The gripper of a small picking robot bolts to this part, which turns in the robot's moving platform. Heights run up from the lower face of the bearings.

- Bearings: two 6802 (15 × 24 × 5 mm), stacked from 0 to 10 mm, in a platform whose hub reaches down to −1.5 mm. The hub's bore below the bearings is 22 mm.
- Drive from above: an acetal block 8 × 10.03 mm and 6 mm high, which must slide 0.5 mm each way along its 8 mm side and have no play across the other.
- The motor's 5 mm shaft passes through the block down to 3.5 mm. The motor's pilot ends at 13.5 mm.
- Gripper: 30 mm face, four M3 and a 3 mm dowel hole on a 23 mm circle.
- Load: 500 g at 5 g, so 30 N down or 25 N sideways; torque 0.07 N m.
- Light, and removable from the bearings. 100 a year.

With the payload's centre 30 mm below the face, 25 N act 42 mm from the middle of the bearings: 1.05 N m, or about 210 N on each bearing over their 5 mm spacing. That suits a 6802, and a single bearing would rock.

I turn the part from 7075, with bearing seat, groove and bore in one chucking so that they run true. The seat is 15.01 mm, a light press. A 17.5 mm shoulder carries the inner rings from below, and a circlip in a 14.3 mm groove holds them from above. The gripper's disc is 4.5 mm thick and clears the platform's hub by 1 mm.

The block's pocket is 9 × 10 mm and 6 mm deep, its 10 mm width held to ±0.015 mm. About 1.2 mm of wall is left between its corners and the groove, enough for 0.07 N m. A 6 mm bore below lets the motor's shaft run free. Gripper screws must not stand out at the disc's back, where the hub is close.

The part in CadQuery (millimetres):

```python
"""Tool flange. The lower face of the bearings lies at z = -7, so heights here are the brief's less 7 mm."""

import math
import cadquery as cq


def polar(radius, degrees):
    return (radius * math.cos(math.radians(degrees)), radius * math.sin(math.radians(degrees)))


def ring(diameter, count, first=0):
    return [polar(diameter / 2, first + 360 * k / count) for k in range(count)]


FLANGE_FACE = -14  # tool face, 7 mm below the bearings
LEAD = 0.5  # lead-in chamfer of seats and spigots
BEARING_PRESS = 0.01  # m5 seats
CLIP_GROOVE_W = 1.1
TOOL_BEARING = (15, 24, 5)
TOOL_BEARING_AT = -7
TOOL_CLIP_AT = TOOL_BEARING_AT + 2 * TOOL_BEARING[2]
FLANGE_D, FLANGE_T = 30, 4.5
SPINDLE_D, SPINDLE_TOP, SPINDLE_CLIP_D, SPINDLE_BORE = 17.5, 5.8, 14.3, 6
COUPLING, COUPLING_R, COUPLING_H, COUPLING_FLOAT = (8, 10), 2, 6, 0.5
COUPLING_AT = SPINDLE_TOP - COUPLING_H
TOOL_HOLES, TOOL_DOWELS = ring(23, 4, 45), ring(23, 1, 90)  # tool face: four M3 and a 3 mm dowel


def flange_profile():
    r, back = (TOOL_BEARING[0] + BEARING_PRESS) / 2, FLANGE_FACE + FLANGE_T
    return [
        (FLANGE_D / 2 - LEAD, FLANGE_FACE),
        (FLANGE_D / 2, FLANGE_FACE + LEAD),
        (FLANGE_D / 2, back),
        (SPINDLE_D / 2, back),
        (SPINDLE_D / 2, TOOL_BEARING_AT),
        (r, TOOL_BEARING_AT),
        (r, SPINDLE_TOP - LEAD),
        (r - LEAD, SPINDLE_TOP),
    ]


clip_groove = (
    cq.Workplane("XY", origin=(0, 0, TOOL_CLIP_AT))
    .circle(FLANGE_D / 2)
    .circle(SPINDLE_CLIP_D / 2)
    .extrude(CLIP_GROOVE_W)
)

# The coupling block's pocket in the spindle
coupling_pocket = (
    cq.Workplane("XY", origin=(0, 0, COUPLING_AT))
    .rect(COUPLING[0] + 2 * COUPLING_FLOAT, COUPLING[1])
    .extrude(COUPLING_H)
    .edges("|Z")
    .fillet(COUPLING_R)
)

spindle_bore = (
    cq.Workplane("XY", origin=(0, 0, FLANGE_FACE))
    .circle(SPINDLE_BORE / 2)
    .extrude(SPINDLE_TOP - FLANGE_FACE)
)

tool_holes = (
    cq.Workplane("XY", origin=(0, 0, FLANGE_FACE))
    .pushPoints(TOOL_HOLES + TOOL_DOWELS)
    .circle(3 / 2)
    .extrude(FLANGE_T)
)

flange = (
    cq.Workplane("XZ")
    .polyline([(0, FLANGE_FACE), *flange_profile(), (0, SPINDLE_TOP)])
    .close()
    .revolve(360, (0, 0, 0), (0, 1, 0))
    .cut(clip_groove)
    .cut(spindle_bore)
    .cut(coupling_pocket)
    .cut(tool_holes)
)

result = flange
```
